Single-core cables of a 400 A AC circuit leave an enclosure through glands in removable plates. We need 4,000 of these plates a year. From the plate's centre:

- It closes a standard FL21 opening, 66 x 168 mm, and goes on four M8 studs at 62 x 193 mm.
- It presses on a foam gasket, 86 x 218 mm, and on a 12 mm spacer round each stud.
- A second plate sits beside it, its centre 88 mm away across the width.
- Two M40 glands are 55 mm above and below the centre, and an M32 gland is at the centre. Their lock nuts are 50 and 41 mm across flats.
- Two cores at up to 400 A pass each plate, and it must not heat from them.
- Water jets outside; the plate must be earthed through its fixings.

Steel round unbalanced AC cores would heat, so the plate is aluminium, 5052-H32, left bare so that its fixings make contact. It is 3 mm thick.

The outline matches the gasket, 86 x 218 mm with 8 mm corners, which leaves 2 mm to the next plate. Gland holes are 0.3 mm over thread size, 40.3 and 32.3 mm. At 55 mm pitch the lock nuts clear each other by 2.5 mm even corner to corner, and 18.7 mm of metal stays between the holes. Stud holes are 9 mm.

At 4,000 identical flat plates a year, a compound die pays: it blanks the outline and pierces all seven holes in one stroke, so their positions stay true to each other. Tumbling takes off the burr.

The part in build123d (millimetres):

```python
"""Gland plate. FL21 plate, of aluminium so that single cores don't heat it."""

from build123d import *

LANE = 55
FLANGE = (86, 218)
FLANGE_T = 3
FLANGE_BOLTS = [(a * 62 / 2, b * 193 / 2) for a in (-1, 1) for b in (-1, 1)]
GLANDS = {40: [(0, -LANE), (0, LANE)], 32: [(0, 0)]}
GLAND_PLAY = 0.3


def holes(plane, d, places, reach=12):
    with BuildSketch(plane) as circles:
        with Locations(places):
            Circle(d / 2)
    extrude(circles.sketch, reach, both=True, mode=Mode.SUBTRACT)


def flange(t, hole):
    with BuildPart() as plate:
        with BuildSketch():
            RectangleRounded(*FLANGE, 8)
        extrude(amount=t)
        holes(Plane.XY, hole, FLANGE_BOLTS)
    return plate.part


with BuildPart() as plate:
    add(flange(FLANGE_T, 9))
    for d, places in GLANDS.items():
        holes(Plane.XY, d + GLAND_PLAY, places)

result = plate.part
```
